A class 1 red laser, 650 nm, sits in the camera of a pet-play robot, which tilts from 5 degrees down to 45 degrees up. At level gaze the laser points level at 66 mm above the floor, and this part covers it and brings the spot down to the floor no more than 0.5 m ahead. With the datum where the beam crosses the floor of its recess, the recess is 9.8 mm across, the beam comes through a 4 mm hole, and two keys 1.2 mm high fill the recess from 4.2 mm below the axis downward, but for a gap of 2.4 mm between them, so they can fix the part's rotation. It is used indoors within reach of fingers, should hide the laser from view, and is needed 60,000 times a year.

To land within 0.5 m from 66 mm up, the beam must drop at least 7.5 degrees. A prism in the cover does this without tilting the laser. Where the beam passes, the inner face is inclined by 15 degrees and the outer face is a flat 2 mm across. In polycarbonate that bends the beam about 9 degrees, and the spot lands at 66 / tan 9° = 0.42 m. That is at level gaze: with the camera up by 9 degrees or more, the beam never meets the floor.

The prism works only with its thick side down. A flat on the flange, 4.1 mm from the axis, fits against the recess's keys and allows no other position. It also takes the mould's gate, away from the beam, and the gate's stub lies in the gap between the keys.

The flange is 9.6 mm across and 1.2 mm thick. The rest is a 7 mm dome, 2.8 mm high in all. Smoked PC passes red light and hides what lies behind, and moulding forms both optical faces at once.

The part in build123d (millimetres):

```python
"""Laser window."""

import functools
from build123d import *

PORT_D = 9.8
PORT_DOME_D = 7
GATE_FLAT, WEDGE_ANGLE = 4.1, 15  # the laser window's wedge turns the beam 9 degrees down
CUT = Mode.SUBTRACT


def block(x0, x1, y0, y1, z0, z1, mode=Mode.ADD):
    with Locations((x0, y0, z0)):
        Box(x1 - x0, y1 - y0, z1 - z0, align=Align.MIN, mode=mode)


def outline(plane, points):
    with BuildSketch(plane) as sketch:
        with BuildLine():
            Polyline(*points, close=True)
        make_face()
    return sketch.sketch


def turned(points):
    """A solid of revolution about z, from (radius, z) points."""
    with BuildPart() as part:
        revolve(outline(Plane.XZ, points), Axis.Z)
    return part.part


@functools.cache
def make_laser_window():
    """Domed, but a wedge between two flats where the beam passes: the spot lies on the floor 0.4 m ahead at level gaze, and 0.25 m with the camera 5 degrees down.

    The origin is where the beam crosses the recess's floor; z runs out along the beam, and -y is down.
    """
    radius = PORT_DOME_D / 2
    with BuildPart() as hollow:
        add(turned([(0, 0), (radius - 1.3, 0), (radius - 2.3, 2), (0, 2)]))
        split(bisect_by=Plane.XY.offset(1.3).rotated((WEDGE_ANGLE, 0, 0)), keep=Keep.BOTTOM)
    with BuildPart() as pane:
        with BuildSketch(Plane.XZ):
            with BuildLine():
                Polyline((1, 2.8), (0, 2.8), (0, 0), (PORT_D / 2 - 0.1, 0), (PORT_D / 2 - 0.1, 1.2), (radius, 1.2), (radius - 0.1, 1.7))
                TangentArc((1, 2.8), (radius - 0.1, 1.7), tangent=(1, -0.1))
            make_face()
        revolve(axis=Axis.Z)
        add(hollow.part, mode=CUT)
        block(-PORT_D, PORT_D, -PORT_D, -GATE_FLAT, 0, 3, CUT)  # takes the gate, and keeps the wedge's thick side down
    return pane.part


result = make_laser_window()
```
